Design the clear body of a throwaway two-compartment culture dish, 20 million a year. Each equal half takes 12 ml of warm agar, and 20 ml before spilling into the other. Heights are from the bench. A loose lid rests at 12.7 mm on three ribs reaching in to radius 41.1 mm, at any angle. Its skirt is 90.4 mm across inside at that level, needs 1.2 mm of play a side, and ends at 6.2 mm with a 91.2 mm mouth that may arrive 1.5 mm off centre. The body stands inside a ring on the next lid: 0.6 mm high, 87.8 mm across at its root, 15 degree flanks, root radius 0.2 mm, 0.4 mm of play a side. It carries 10 N from the stack and a 3 N squeeze from 5 mm high pads below the skirt. Our tools feed only along their opening direction.

Leak-free halves at this volume call for one injection moulding, in clear medical polystyrene. Wall and floor are 0.75 mm.

The lid's play sets the rim at 88 mm across. A 0.25 × 0.6 mm lead-in outside it accepts a lid 1.85 mm off centre.

The divider's middle stands at 10 mm, so each half holds about 24.6 ml and spills into the other, not over the rim. Its ends ramp up to 12 mm against creeping liquid, still 0.7 mm below the lid's ribs. It thickens from 0.6 mm at the top to 0.82 mm at the root, to release from the tool. That is thicker than the floor, so expect a sink line beneath it; this will show in the clear floor, but nothing bears or fits there.

A foot ring 0.7 mm high, 87.0 mm across at the bench, fits the next lid with matching 15 degree flanks and a 0.2 mm edge radius. It stands under the wall, so stack load bypasses the floor. The gate sits on a 1.4 mm pad joined to the foot, at the floor's edge.

The part in build123d (millimetres):

```python
"""Base."""

from math import atan2, degrees, radians, tan
from build123d import *

DRAFT = 1.5  # wall and skirt
FLANK = 15  # draft of the foot ring, as of the ring on the next lid
CORNER_R = 0.3  # inner corners
ROOT_R = 0.2  # inner root of the foot ring; its outer edge is as round as the root of the next lid's ring, so the two meet flank to flank
LEAD_W, LEAD_H = 0.25, 0.6  # lead-ins, outside the rim and inside the skirt's edge
GATE_ANGLE = -90  # the gate's place round the foot: square to the divider
PAD_D = 1.4
BASE_D = 88  # under the rim's lead-in
BASE_H = 12.7  # 14.2 with the lid on
BASE_WALL = 0.75  # wall and floor
FOOT_W = 0.9  # at its root
FOOT_H = 0.7
DIVIDER_H = 10  # over the bench: each half holds 24 ml to here, twice its working fill
DIVIDER_T = 0.6  # at its highest edge
DIVIDER_DRAFT = 0.6
END_H = 12  # raised ends of the divider
END_L = 5  # from the outside of the rim
RAMP_L = 3.5
RAMP_R = 3  # blend at the foot of each ramp
SLOPE, FLANK_SLOPE = tan(radians(DRAFT)), tan(radians(FLANK))
BASE_R = BASE_D / 2
FLOOR_Z = FOOT_H + BASE_WALL
LEAD_Z = BASE_H - LEAD_H


def wall_r(z):
    """Outside radius of the base at z over the bench."""
    return BASE_R - (LEAD_Z - z) * SLOPE


SOLE_R = wall_r(FOOT_H) - FOOT_H * FLANK_SLOPE  # the foot's outer flank, at the bench
BASE_GATE_R = SOLE_R - ROOT_R - PAD_D / 2
RIM_R = BASE_R - LEAD_W

foot_r, floor_r = wall_r(FOOT_H) - FOOT_W, wall_r(FLOOR_Z) - BASE_WALL
root_t = DIVIDER_T + 2 * (END_H - FLOOR_Z) * tan(radians(DIVIDER_DRAFT))
with BuildPart() as base:
    # Floor, wall and foot ring
    with BuildSketch(Plane.XZ) as section:
        Polygon((0, FOOT_H), (foot_r, FOOT_H), (foot_r + FOOT_H * FLANK_SLOPE, 0), (SOLE_R, 0), (wall_r(FOOT_H), FOOT_H),
                (BASE_R, LEAD_Z), (RIM_R, BASE_H), (BASE_R - BASE_WALL, BASE_H), (floor_r, FLOOR_Z), (0, FLOOR_Z), align=None)
        sole, underside = section.vertices().group_by(Axis.Y)[:2]
        fillet([sole.sort_by(Axis.X)[-1], underside.sort_by(Axis.X)[1]], ROOT_R)
    revolve(axis=Axis.Z)

    # Gate pad
    with PolarLocations(BASE_GATE_R, 1, GATE_ANGLE):
        Cone(PAD_D / 2, PAD_D / 2 + FOOT_H * FLANK_SLOPE, FOOT_H, align=(Align.CENTER, Align.CENTER, Align.MIN))

    # Divider, from wall to wall
    with BuildSketch(Plane.YZ):
        with Locations((0, (FLOOR_Z + END_H) / 2)):
            Trapezoid(root_t, END_H - FLOOR_Z, 90 - DIVIDER_DRAFT)
    extrude(amount=floor_r + BASE_WALL / 2, both=True)

    # Corners of both compartments: round each floor, and up the divider's ends
    from_floor = base.edges().filter_by(lambda edge: abs(edge.bounding_box().min.Z - FLOOR_Z) < 0.01)
    fillet(from_floor.filter_by(lambda edge: abs(edge.center().Y) > DIVIDER_T / 4), CORNER_R)

    # The divider's middle is lowered between two ramps
    drop = END_H - DIVIDER_H
    with BuildSketch(Plane.XZ) as dip:
        with Locations((0, DIVIDER_H + drop / 2)):
            Trapezoid(BASE_D - 2 * END_L, drop, degrees(atan2(drop, RAMP_L)), rotation=180)
        fillet(dip.vertices().group_by(Axis.Y)[0], RAMP_R)
    extrude(amount=root_t, both=True, mode=Mode.SUBTRACT)

result = base.part
```
